A powered wheelchair needs two arms at the rear, 600 a year, each carrying a roller that stops the chair from tipping over backward; one roller may have to take the whole loaded weight of 2,400 N. Taking the rear face of the battery bay's steel flange as datum, the roller's axis lies 100 mm behind it and 15 mm below the flange's lower edge, and the 22 mm wide roller has its middle 31 mm out from the bay's flat side wall, which runs forward from the flange. The roller turns on a sleeve 11.85 mm outside and 40.6 mm long, clamped by an M8 bolt, and the drive's moving arm comes as near as 60 mm ahead of the datum.

The load bends the arm upward about the flange: 2,400 N × 100 mm = 240 N m. A rectangular tube of 30 x 20 x 2 mm, standing on edge, has a section modulus of about 1,340 mm³ with its rounded corners, so it sees 179 MPa, and S235 holds.

It is sawn to 165 mm and welded along the side wall and to the flange's foot, which its top face just meets. Its front end stops 50 mm ahead of the datum, clear of the moving arm. The rear end runs 15 mm past the roller's axis.

The cross hole is 9 mm for the bolt, but opened to 12 mm in the outer wall. The sleeve passes through there and bears on the inner wall, so tightening the bolt clamps one wall and doesn't crush the tube.

The model, in CadQuery:

```python
"""Anti-tip tube. z runs to the rear from the middle of its front end, 50 mm ahead of the flange's rear face; x points away from the bay's side wall."""

import cadquery as cq

CLEAR = {4: 4.5, 5: 5.5, 6: 6.6, 8: 9, 10: 11, 12: 13}
TIP_TUBE = 20
TIP_H = 30
TIP_Y = (85, 235)
SLEEVE_D = 12


def box_tube(width, height, wall, length):
    """Rectangular tube along z from 0."""
    bore = (
        cq.Workplane("XY")
        .rect(width - 2 * wall, height - 2 * wall)
        .extrude(length)
        .edges("|Z")
        .fillet(0.5 * wall)
    )
    return (
        cq.Workplane("XY")
        .rect(width, height)
        .extrude(length)
        .edges("|Z")
        .fillet(1.5 * wall)
        .cut(bore)
    )


length = TIP_Y[1] - TIP_Y[0]
cross = cq.Workplane("YZ", origin=(0, 0, length))

result = (
    box_tube(TIP_TUBE, TIP_H, 2, length + 15)
    .cut(cross.circle(CLEAR[8] / 2).extrude(TIP_TUBE, both=True))
    .cut(cross.circle(SLEEVE_D / 2).extrude(TIP_TUBE))  # the roller's sleeve bears on the far wall
)
```
